- Job: carries the rating data of an industrial motor for the motor's whole life.
- Where it sits: on the painted aluminium barrel of the housing, a cylinder of 61.5 mm radius, on one side of the motor.
- Free field there: about 48 mm across between two ribs, and 53 mm along the axis between the front flange and an end wall.
- Environment: surface up to 110 °C in use and -20 °C in storage; oil mist and splash water.
- Loads: none but wiping.
- Quantity: 20,000 a year.

The label has to lie flat on a curve and stay there when hot and oily. Self-adhesive PET film does that: at 0.2 mm thick, bending to a 61.5 mm radius strains its surface by only 0.1 / 61.5 = 0.16%, so it hardly tries to spring back. Paper would soak up the oil.

It measures 28 mm along the axis and 21.5 mm round the barrel, an arc of 20 degrees. That leaves more than 12 mm to the rib on each side, room for a thumb to press the edges down. It is a plain rectangle, cut from the roll on a steel-rule die. The adhesive's hold at 110 °C is still to be tested.

CAD program (CadQuery, mm):

```python
"""Label."""

import math
import cadquery as cq

BARREL_R = 61.5
LABEL_L = 28
LABEL_W = 21.5
LABEL_T = 0.2

LABEL_ARC = math.degrees(LABEL_W / BARREL_R)

result = (
    cq.Workplane("XZ")
    .moveTo(BARREL_R, 0)
    .rect(LABEL_T, LABEL_L, centered=False)
    .revolve(LABEL_ARC, (0, 0, 0), (0, 1, 0))
)
```
